Wanted: the cross members of a gripper's sliding fork, two alike in each, 600 a year. They keep two posts square to each other. The posts are 40 mm square mild steel tube, with inner faces 370 mm apart. Measured down from the posts' heads, the members' centre lines lie at 45 and 215 mm.

The upper one also takes the drive. A lug on its front face, 100 mm from the middle, brings 1,180 N forward or back at every stroke. A 25 mm round bar passes lengthwise through its centre and must not touch it.

A fixed plate stands 12 mm ahead of the posts' front faces, beside the lower member. The fork is painted after it is joined.

Square tube of 40 × 40 × 4 lies flush with the posts, so the lower rung keeps the same 12 mm from the fixed plate as they do. Its 32 mm opening leaves 3.5 mm round the bar in the upper one.

For the drive load, take the rung as simply supported over 370 mm, with the lug 85 mm from one post. The moment is 1,180 × 285 × 85 / 370 = 77 N m. The section modulus is about 5,500 mm³, so the stress is 14 MPa. That is low enough for a part that is loaded both ways on every stroke.

S235 welds to the posts without preparation. Both rungs are sawn square to 370 mm from the same stock and need no holes, so they cannot be mixed up.

The model, in build123d:

```python
"""Fork rung, drawn standing on end: z runs along its length, from one post's inner face at 0 to the other's."""

import math
from build123d import *

FORK_TUBE = 40
FORK_POST_Y = 205
FORK_WALL = 4


def joined(arcs):
    """A face from arcs (start, middle, end) and single points, with straight lines between them."""
    edges = []
    for arc, following in zip(arcs, arcs[1:] + arcs[:1]):
        if len(arc) == 3:
            edges.append(Edge.make_three_point_arc(*arc))
        if (following[0] - arc[-1]).length > 1e-6:
            edges.append(Edge.make_line(arc[-1], following[0]))
    face = Face(Wire(edges))
    return face if face.normal_at().Z > 0 else -face


def rounded(corners):
    """A polygon of corners (u, v, radius)."""
    points, arcs = [Vector(u, v) for u, v, _ in corners], []
    for k, (_, _, r) in enumerate(corners):
        p = points[k]
        a, b = (points[k - 1] - p).normalized(), (points[(k + 1) % len(points)] - p).normalized()
        half = math.radians(a.get_angle(b)) / 2
        arcs.append([p + a * (r / math.tan(half)), p + (a + b).normalized() * (r / math.sin(half) - r), p + b * (r / math.tan(half))] if r else [p])
    return joined(arcs)


def oblong(u0, u1, v0, v1, r):
    return rounded([(u0, v0, r), (u1, v0, r), (u1, v1, r), (u0, v1, r)])


def centred(w, h, r, u=0, v=0):
    return oblong(u - w / 2, u + w / 2, v - h / 2, v + h / 2, r)


side = FORK_TUBE
wall = FORK_WALL
length = 2 * FORK_POST_Y - FORK_TUBE

with BuildPart() as piece:
    extrude(centred(side, side, 2 * wall), length)
    extrude(centred(side - 2 * wall, side - 2 * wall, wall), length, mode=Mode.SUBTRACT)

result = piece.part
```
